For carrying, a drone's four side arms are folded back beside its frame. Each arm's tube is held there by one of these.
- Tube: 40 mm outside, smooth carbon fibre.
- Post: a flat aluminium strip, 24 mm wide and 5 mm thick, with a 5.5 mm hole. The tube crosses it 14° from square.
- The tube's axis meets the hole's axis 34 mm above the strip's face and is inclined 4.6° to that face.
- The tube arrives straight toward the strip. A hand presses it in and pulls it out, with 10 to 20 N, several times a day.
- It must not scratch the tube.
- Sun, spray and hosing.
- We need 4,000 a year.

A part that must spring open every day and slide on carbon suits acetal. It is moulded along the tube's axis, so the jaws, mouth and hollow foot all come from one straight pull. The two screw holes cross that pull and are drilled afterwards, through the mouth. Plain acetal turns brittle in the sun, so the clip must be moulded in a UV-stabilised grade.

The bore is 40.2 mm at its tight end and opens to 40.8 mm by draft. The mouth is 37 mm wide, so each jaw springs 1.5 mm as the tube passes. With jaws about 3 mm thick and 24 mm long I estimate a pull of 14 N, still to be tested. Beyond the lips the mouth flares to guide the tube in.

The sole is cut at 4.6°, so the clip stands true to the tube on a flat strip. One M5 screw holds it. The screw's head sits on a 4 mm floor inside the foot, below the tube, and a 10 mm hole through the bore lets screw and driver in.

The part in CadQuery (millimetres):

```python
"""Arm clip. z is the tube's axis, with z = 0 halfway along the jaws; the strip lies under the foot, toward -y, and its hole's axis meets the tube's at z = -5."""

from math import cos, radians, sin, tan
import cadquery as cq

CLEAR = {3: 3.4, 4: 4.5, 5: 5.5}  # clearance holes, ISO 273 medium
CLIP_FOOT = 34
CLIP_W = 24
CLIP_TOE = 4.6
CLIP_SEAT = 4
CLIP_ACCESS = 10
CLIP_BORE = 40.2
CLIP_WALL = 3.2
CLIP_MOUTH = 37
CLIP_NECK = 18
CLIP_HORN = 19


def slope(angle):
    return tan(radians(angle))


def rect(x0, x1, y0, y1):
    return [(x0, y0), (x1, y0), (x1, y1), (x0, y1)]


def shrunk(points, by):
    """The polygon with every side moved inward."""
    corners = [cq.Vector(*p) for p in points]
    sides = [(b - a).normalized() for a, b in zip(corners, corners[1:] + corners[:1])]
    inward = [cq.Vector(-s.y, s.x) for s in sides]
    moved = [c + (inward[k - 1] + inward[k]) * (by / (1 + inward[k - 1].dot(inward[k]))) for k, c in enumerate(corners)]
    return [(p.x, p.y) for p in moved]


def outline(points, z, r=0):
    wire = cq.Wire.makePolygon([cq.Vector(x, y, z) for x, y in points], close=True)
    return wire.fillet2D(r, wire.Vertices()) if r else wire


def slab(points, z0, z1, draft, r=0):
    """Extrudes an outline with corners r from z0 to z1; it narrows on the way by the draft."""
    end = shrunk(points, (z1 - z0) * slope(draft))
    return cq.Workplane(obj=cq.Solid.makeLoft([outline(points, z0, r), outline(end, z1, r)], True))


# the clip's foot is slanted as the folded arm is
TOE = radians(CLIP_TOE)
CLIP_SOLE = cq.Plane(
    origin=(0, -CLIP_FOOT * cos(TOE), -5 + CLIP_FOOT * sin(TOE)),
    xDir=(0, sin(TOE), cos(TOE)),
    normal=(0, cos(TOE), -sin(TOE)),
)


def above_sole(height):
    return cq.Workplane(CLIP_SOLE).workplane(offset=height).rect(60, 60).extrude(40)


def clip_moulding():
    """Springy jaws for a folded 40 mm arm tube, on a hollow foot; the flared mouth looks toward +y."""
    ends, lip, neck = (-CLIP_W / 2, CLIP_W / 2), CLIP_MOUTH / 2, CLIP_NECK / 2
    end = cq.Workplane("XY", origin=(0, 0, ends[0]))
    foot = slab(rect(-neck, neck, -CLIP_FOOT - 4, -16), *ends, 0.6).intersect(above_sole(0))
    jaws = end.circle(CLIP_BORE / 2 + CLIP_WALL + 0.25).extrude(CLIP_W, taper=0.6)
    horns = slab(
        [(lip + 2.6, 7), (lip + 8.6, CLIP_HORN), (-lip - 8.6, CLIP_HORN), (-lip - 2.6, 7)], *ends, 0.6, 1
    )
    hollow = slab(rect(3 - neck, neck - 3, -CLIP_FOOT, -22.3), *ends, 0.6).intersect(above_sole(CLIP_SEAT))
    tube = cq.Workplane("XY", origin=(0, 0, ends[0])).circle(CLIP_BORE / 2).extrude(CLIP_W, taper=-0.7)
    mouth = slab([(-lip, 0), (lip, 0), (lip, 9), (lip + 11, 31), (-lip - 11, 31), (-lip, 9)], *ends, -0.6)
    return foot.union(jaws).union(horns).cut(hollow).cut(tube).cut(mouth)


screw = cq.Workplane(CLIP_SOLE).circle(CLEAR[5] / 2).extrude(CLIP_FOOT)
access = (
    cq.Workplane(CLIP_SOLE)
    .workplane(offset=CLIP_SEAT + 1)
    .circle(CLIP_ACCESS / 2)
    .extrude(CLIP_FOOT - CLIP_SEAT - 1)
)

result = clip_moulding().cut(screw).cut(access)
```
